This link joins a robot's shoulder to its elbow and carries the cables inside.

Datum: shoulder axis; x toward the elbow, z along the axis.

1. The elbow axis is parallel, at x 790.
2. It seats at z 79 on two gearbox outputs: 160 mm across with eighteen M10 threads on a 122 circle, in three groups of six at 17° steps about 60°, 180° and 300°, and 112 across with nine on an 82 circle, evenly from 0°. Each has a 6 mm dowel on its bolt circle, at 120° and 180°, and a 6 mm grease way that needs an outlet with a plug: at radius 61 and 240°, and at radius 41 and 20°. Angles run from x. Hard steel rings 4.76 mm thick lie under the bolt heads.
3. It stays between z 75 and 179. Cable housings lie at z 180 over both axes, sealed against it.
4. Rubber stops at z 72 to 102 meet its edges: 42 mm wide at (132, 126) and (145, −110), 36 wide at (708, 88) and (718, −97).
5. Peak torques: 3,060 N m at the shoulder, 1,020 at the elbow, 2,450 in twist.
6. A 23 mm cable bundle runs from axis to axis, clipped twice on the way; hands must reach the clips. An earth lead ends inside the link.
7. Low weight matters. 300 a year.
8. A post for an outside conduit stands on its underside at z 76, on two M8 screws at (390, 28) and (390, 52). A cover with a gasket shuts the access to the clips. Users may fit a limit stop of their own at the shoulder, and a gauge with 3 mm pins sets the zero of both axes.

Twist decides the section. An open channel would be easier to cast and wire, but weak in torsion, so this is a closed box: 70 mm deep, about 140 wide at its neck, with 12 mm walls. At 2,450 N m the shear stress is 2,450,000 / (2 × 128 × 58 × 12) = 14 MPa away from the openings.

Three round hand holes, two of 64 mm and one of 40, reach the clips and an earth screw. Round edges keep the stress there down.

A cored sand casting in A356 gives the hollow at 300 a year. The fitting faces are then milled.

Each hub has a floor 17 mm thick over its gearbox, and an opening of 146 or 106 mm above it for bolts and cables. A 3 mm deep pilot centres the arm. The dowel sits in a radial slot, so it sets the angle without fighting the pilot.

The plain edges meet three of the stops. A cast nose on the back meets the fourth.

CAD program (CadQuery, mm):

```python
"""Lower arm."""

import math
import cadquery as cq


def polar(r, angle, at=(0, 0)):
    return at[0] + r * math.cos(math.radians(angle)), at[1] + r * math.sin(math.radians(angle))


def ring_of(pcd, count, start=0, at=(0, 0)):
    return [polar(pcd / 2, start + 360 * k / count, at) for k in range(count)]


def grid(w, h, at=(0, 0)):
    return [(at[0] + i * w / 2, at[1] + j * h / 2) for i, j in ((-1, -1), (1, -1), (1, 1), (-1, 1))]


def oblong(w, h, r, at=(0, 0)):
    """An outline is a list of circles (x, y, r), counter-clockwise, joined by tangents; a negative r is a hollow."""
    return [(x, y, r) for x, y in grid(w - 2 * r, h - 2 * r, at)]


def arcs(circles, inset=0.0, least=3):
    """Centre, radius, first angle and sweep of each arc of an outline."""
    ways = [math.degrees(math.atan2(v - y, u - x) - math.acos((r - s) / math.hypot(u - x, v - y))) for (x, y, r), (u, v, s) in zip(circles, circles[1:] + circles[:1])]
    for (x, y, r), a, b in zip(circles, ways[-1:] + ways, ways):
        turn = (b - a) % 360 if r > 0 else -((a - b) % 360)
        radius = max(r - inset, min(r, least)) if r > 0 else r - inset
        yield polar((r - inset - radius) / math.cos(math.radians(turn / 2)), a + turn / 2, (x, y)), radius, a, turn


def outline(circles, inset=0.0, z=0.0):
    """An outline as a wire at height z."""
    if len(circles) == 1:
        x, y, r = circles[0]
        return cq.Workplane(origin=(x, y, z)).circle(r - inset)
    spots = [[polar(r, a + turn * k / 2, at) for k in range(3)] for at, r, a, turn in arcs(circles, inset)]
    path = cq.Workplane(origin=(0, 0, z)).moveTo(*spots[0][0])
    for p, q in zip(spots, spots[1:] + spots[:1]):
        path = path.threePointArc(p[1], p[2]).lineTo(*q[0])
    return path.wire()


def stack(circles, levels):
    """A solid through the outline at each level (z, inset)."""
    return cq.Workplane(obj=cq.Solid.makeLoft([outline(circles, inset, z).val() for z, inset in levels], True))


def slab(circles, z0, z1, widest, inset=0.0, r0=0, r1=0):
    """A block of that outline with draft from the height widest, and edge radii below and above."""
    heights = sorted({z0, z1, min(max(widest, z0), z1)})
    block = stack(circles, [(z, inset + DRAFT * abs(z - widest)) for z in heights])
    if r0:
        block = block.faces("<Z").edges().fillet(r0)
    if r1:
        block = block.faces(">Z").edges().fillet(r1)
    return block


def post(at, d, z0, z1, widest=None):
    """A round boss with draft."""
    return slab([(*at, d / 2)], min(z0, z1), max(z0, z1), z0 if widest is None else widest)


def prism(circles, z0, z1, inset=0.0):
    return outline(circles, inset, z0).extrude(z1 - z0)


def rod(d, z0, z1, at=(0, 0)):
    return cq.Workplane(origin=(*at, z0)).circle(d / 2).extrude(z1 - z0)


def turned(profile):
    """A solid of revolution about Z from corners (r, z)."""
    return cq.Workplane("XZ").polyline(profile).close().revolve(360, (0, 0, 0), (0, 1, 0))


def drilled(place, profile, spots=((0, 0),)):
    """Turned holes at spots on a plane whose Z points out of the piece."""
    hole = turned(profile).val()
    return cq.Workplane(place).pushPoints(list(spots)).eachpoint(lambda spot: hole.moved(spot), True)


PITCH = {5: 0.8, 6: 1, 8: 1.25, 10: 1.5}
CLEAR_D = {5: 5.5, 6: 6.6, 8: 9, 10: 11}


class Bolts:
    """A pattern of screws. seat: the plane under their heads, Z toward the heads. grip: from there to the tapped face. through: that wall, if it is tapped through."""

    def __init__(self, d, length, grip, seat, spots, through=0, sink=0):
        self.d, self.grip, self.seat, self.spots = d, grip, seat, spots
        self.through, self.sink = through, sink
        pitch = PITCH[d]
        self.depth = through or math.ceil(length - grip + 1.5 * pitch)
        self.core = round(d - pitch + 0.01, 1)
        self.drilled = self.depth + math.ceil(3 * pitch)

    def taps(self):
        r, c, top = self.d / 2, self.core / 2, -self.grip
        end = [(0, top - self.depth)] if self.through else [(c, top - self.depth), (c, top - self.drilled), (0, top - self.drilled - 0.6 * c)]
        return drilled(self.seat, [(0, top + 0.1), (r, top + 0.1), (r, top - self.depth), *end], self.spots)

    def holes(self):
        """Clearance holes."""
        return cq.Workplane(self.seat).workplane(offset=-self.grip - 0.1).pushPoints(self.spots).circle(CLEAR_D[self.d] / 2).extrude(self.grip + 0.2)

    def spot_faces(self):
        return cq.Workplane(self.seat).workplane(offset=-self.grip).pushPoints(self.spots).circle(self.sink / 2).extrude(self.grip + 6)


def radial(r, angle, z, at=(0, 0)):
    """A place on a round wall, with Z outward."""
    return cq.Plane((*polar(r, angle, at), z), (0, 0, 1), (*polar(1, angle), 0))


def port(place, depth):
    """A grease port for a screw plug, down from a place whose Z points out of the piece; it is drilled on to its depth."""
    r, core = GREASE_PLUG_D / 2, (GREASE_PLUG_D - PLUG_PITCH) / 2
    return drilled(place, [(0, 2), (r, 2), (r, -PLUG_TAP), (core, -PLUG_TAP), (core, -depth), (0, -depth - 0.6 * core)])


def gauge_hole(place):
    """At an axis's zero, a hole in each of its two links lines up with the pins of the setting gauge."""
    r, depth = GAUGE_HOLE[0] / 2, GAUGE_HOLE[1]
    return drilled(place, [(0, 2), (r, 2), (r, -depth), (0, -depth - 0.6 * r)])


def seat(d, face, floor):
    """A machined bore from the face to its floor, with a lead-in."""
    way = math.copysign(1, floor - face)
    return turned([(0, face - way), (d / 2 + LEAD_IN, face - way), (d / 2 + LEAD_IN, face), (d / 2, face + way * LEAD_IN), (d / 2, floor), (0, floor)])


ARM_LENGTH = 790
DRAFT = math.tan(math.radians(1.2))
STOCK, SMALL_BLEND = 3, 3  # left on castings for machining; the radius of their inside corners
LEAD_IN, PLAY = 0.8, 0.04  # chamfer of seats; what a pilot is under its bore
DOWEL = (6, 12)
GAUGE_HOLE = (3, 5)
SLOT_FLOAT = 0.5  # how far a dowel may lie off the middle of its slot
GREASE_PLUG_D, PLUG_PITCH, PLUG_TAP, GREASE_WAY = 10, 1, 11, 6
REDUCER_2 = dict(output=160, out_pcd=122, out_count=18, out_step=17, pin=120, way=(61, 240))
REDUCER_3 = dict(output=112, out_pcd=82, out_count=9, pin=180, way=(41, 20))


def output_spots(r):
    """The threads in a reducer's output: evenly spaced, but on reducer 2 in three groups."""
    if r is not REDUCER_2:
        return ring_of(r["out_pcd"], r["out_count"])
    count = r["out_count"] // 3
    return [spot for k in range(count) for spot in ring_of(r["out_pcd"], 3, 60 + r["out_step"] * (k - (count - 1) / 2))]


def pin_slot(reducer, at, z):
    """At both hubs the dowel's hole is a slot toward the axis: the pilot centres the link, and the dowel only clocks it"""
    width, depth = DOWEL[0] + PLAY / 2, DOWEL[1] / 2 + 0.5
    spot = polar(reducer["out_pcd"] / 2, reducer["pin"], at)
    return cq.Workplane(origin=(*spot, z - 2)).slot2D(width + 2 * SLOT_FLOAT, width, reducer["pin"]).extrude(depth + 2)


EARTH_STACK, EARTH_SPOT = 1.7 + 1.2, 24  # lug and lock washer, on a bare spot face
ARM_SIDE = [(0, 0, 101), (500, -4073, -4000), (ARM_LENGTH, 0, 80), (628, 121, -60), (230, -1393, 1500)]
ARM_Z, ARM_PARTING, ARM_FACE, ARM_WALL = (76, 150), 112, 147, 12
HUB_TOP, HUB_SEAT, HUB_PILOT_H, SEAL_RECESS = 174, 96, 3, 4
HUBS = [dict(at=(0, 0), d=184, pad=180, opening=146, side=ARM_SIDE[0][2], reducer=REDUCER_2),
        dict(at=(ARM_LENGTH, 0), d=140, pad=132, opening=106, side=ARM_SIDE[2][2], reducer=REDUCER_3)]
HUB_SEAL_W = 6
HUB_RING_T = 4.76
HUB_BOLTS = [Bolts(10, 40, HUB_SEAT + HUB_RING_T - ARM_Z[0] - HUB_PILOT_H, cq.Plane.XY((*h["at"], HUB_SEAT + HUB_RING_T)), output_spots(h["reducer"])) for h in HUBS]
ARM_COVER = [(120, 64, 18), (260, 72, 138), (622, -50, 14), (650, 24, 20), (230, -2117, 2200)]
ARM_WINDOWS, ARM_LAND = [(275, 12, 32), (460, 12, 32), (368, 12, 20)], 18
ARM_COVER_BOLTS = Bolts(5, 16, 7, cq.Plane.XY((0, 0, ARM_Z[1] + 7)), [(656, 14), (550, 49), (470, 59), (370, 68), (222, 72), (126, 72), (236, -53), (370, -55), (470, -55), (550, -52)])
LUG_ANGLE, LUG_R, LUG_W, LUG_Z = 165, 143, 36, (92, 160)
LUG_THREAD = Bolts(8, 12, 0, cq.Plane((LUG_R, -8, 148), (0, 0, -1), (1, 0, 0)), [(0, 0)])
MARK_ANGLE, MARK_R, MARK_W, HUB_BAND_Z = 82, 105, 30, 120
HUB_BAND = [(0, 0, 90), (*polar(MARK_R - 4, MARK_ANGLE + 8), 4), (*polar(MARK_R - 80, 120), 80), (*polar(MARK_R - 4, LUG_ANGLE - 14), 4)]
OUTLET_Z, OUTLET_RIB = 87.5, (20, 97)  # the grease outlets of reducers 2 and 3 run outward in a rib
ARM_GAUGE = [radial(MARK_R - 0.4, MARK_ANGLE, 92), radial(ARM_SIDE[2][2] - 0.5, 90, 88, HUBS[1]["at"])]
ARM_EARTH_BOLT = Bolts(5, 12, EARTH_STACK, cq.Plane.XY((0, 0, 99 + EARTH_STACK)), [(ARM_WINDOWS[2][0], 18)], sink=EARTH_SPOT)
CLIP = dict(bore=23, wall=2, reach=25, foot=2, boss=22)
ARM_CLIP_BOLTS = Bolts(6, 12, CLIP["foot"], cq.Plane.XY((0, 0, 113 + CLIP["foot"] - CLIP["bore"] / 2 - CLIP["wall"])),
                       [(x, CLIP["reach"]) for x, _, _ in ARM_WINDOWS[:2]], sink=CLIP["boss"] + 2)
POST_T = 20
POST_TOE_T = 16
POST_SPOTS = [(0, 36), (0, 60)]
POST_AT = (390, -8)
POST_PAD = oblong(POST_T + 6, 94, 5, (0, 27))
POST_BOLTS = Bolts(8, 30, POST_TOE_T, cq.Plane((*POST_AT, ARM_Z[0] - POST_TOE_T), (-1, 0, 0), (0, 0, -1)), POST_SPOTS, ARM_WALL + 1)
STOP_NOSE, STOP_NOSE_ANGLE, STOP_NOSE_Z = [(96, -6, 6), (160, -70, 6), (130, -6, 6)], -135, 80


def about_z(body, angle):
    return body.rotate((0, 0, 0), (0, 0, 1), angle)


def lower_arm_outside():
    z0 = ARM_Z[0] + 1
    body = stack(ARM_SIDE, [(z0, 5), (z0 + 5, 0.7), (ARM_PARTING, 0), (ARM_FACE - 6, 0.7), (ARM_FACE, 7)])

    # hubs, rounded where they meet the upper face
    for hub in HUBS:
        body = body.union(post(hub["at"], hub["d"], ARM_FACE - 4, HUB_TOP + STOCK))
    face = body.faces("|Z").filter(lambda f: abs(f.Center().z - ARM_FACE) < 0.01).val()
    body = body.newObject([edge for wire in face.innerWires() for edge in wire.Edges()]).fillet(SMALL_BLEND)
    for hub in HUBS:
        body = body.union(post(hub["at"], hub["pad"], z0 + 2, ARM_Z[0] - STOCK))

    # land of the cover
    land = slab(ARM_COVER, ARM_FACE - 2, ARM_Z[1] + STOCK, ARM_FACE - 2, -0.5)
    body = body.union(land.cut(slab(ARM_COVER, ARM_FACE - 3, ARM_Z[1] + 5, ARM_Z[1] + 5, ARM_LAND)))

    # lug for a limit stop of the user's
    body = body.union(about_z(slab(oblong(60, LUG_W, 6, (LUG_R - 30, 0)), *LUG_Z, ARM_PARTING, r0=3, r1=3), LUG_ANGLE))
    # pad of the gauge hole
    body = body.union(about_z(slab(oblong(20, MARK_W, 4, (MARK_R - 10, 0)), z0 + 7, ARM_FACE - 8, ARM_PARTING), MARK_ANGLE))
    body = body.union(slab(HUB_BAND, z0 + 9, HUB_BAND_Z, ARM_PARTING, 0.6))

    nose = about_z(slab(STOP_NOSE, STOP_NOSE_Z, ARM_PARTING, ARM_PARTING, r0=2), STOP_NOSE_ANGLE).translate((ARM_LENGTH, 0, 0))
    pad = slab(POST_PAD, -3, STOCK, -3).rotate((0, 0, 0), (0, 1, 0), 180).translate((*POST_AT, ARM_Z[0]))
    return body.union(nose).union(pad)


def lower_arm_room():
    floor = ARM_Z[0] + 1 + ARM_WALL
    room = slab(ARM_SIDE, floor, ARM_FACE - ARM_WALL, ARM_PARTING, ARM_WALL, 5, 5)
    for hub in HUBS:
        rib = slab(oblong(60, OUTLET_RIB[0], 2, (hub["opening"] / 2 + 20, 0)), ARM_Z[0], OUTLET_RIB[1], ARM_Z[0])
        room = (
            room.cut(post(hub["at"], hub["opening"] + 14, ARM_Z[0], HUB_SEAT + 2))
            .cut(about_z(rib, hub["reducer"]["way"][1]).translate((*hub["at"], 0)))
            .union(post(hub["at"], hub["opening"] - 2 * STOCK, ARM_PARTING, HUB_TOP + STOCK + 1, HUB_TOP))
        )
    for window in ARM_WINDOWS:
        room = room.union(slab([window], ARM_PARTING, ARM_FACE + 1, ARM_FACE))
    for bolts in (ARM_CLIP_BOLTS, ARM_EARTH_BOLT):
        for spot in bolts.spots:
            room = room.cut(post(spot, CLIP["boss"], floor - 1, bolts.seat.origin.z - bolts.grip + STOCK))
    return room


# the casting as poured, then faced below and above
arm = lower_arm_outside().cut(lower_arm_room())
arm = arm.intersect(
    cq.Workplane(origin=(ARM_LENGTH / 2, 0, ARM_Z[0])).box(2 * ARM_LENGTH, ARM_LENGTH, HUB_TOP - ARM_Z[0], centered=(True, True, False))
)
arm = arm.cut(prism(ARM_COVER, ARM_Z[1], ARM_Z[1] + 6, -2))

for hub, bolts in zip(HUBS, HUB_BOLTS):
    at, reducer = hub["at"], hub["reducer"]
    way_r, way_angle = reducer["way"]
    arm = (
        arm.cut(seat(reducer["output"], ARM_Z[0], ARM_Z[0] + HUB_PILOT_H).translate((*at, 0)))
        .cut(rod(hub["opening"], HUB_SEAT, HUB_TOP, at))
        .cut(seat(hub["opening"] + 2 * HUB_SEAL_W, HUB_TOP, HUB_TOP - SEAL_RECESS).translate((*at, 0)))
        .cut(rod(GREASE_WAY, ARM_Z[0], OUTLET_Z, polar(way_r, way_angle, at)))
        .cut(bolts.holes())
        .cut(port(radial(hub["side"] - 0.5, way_angle, OUTLET_Z, at), hub["side"] - way_r + GREASE_WAY / 2))
        .cut(pin_slot(reducer, at, ARM_Z[0] + HUB_PILOT_H))
    )

for place in ARM_GAUGE:
    arm = arm.cut(gauge_hole(place))
for bolts in (ARM_CLIP_BOLTS, ARM_EARTH_BOLT):
    arm = arm.cut(bolts.spot_faces()).cut(bolts.taps())
arm = arm.cut(ARM_COVER_BOLTS.taps()).cut(POST_BOLTS.taps()).cut(about_z(LUG_THREAD.taps(), LUG_ANGLE))

result = arm
```
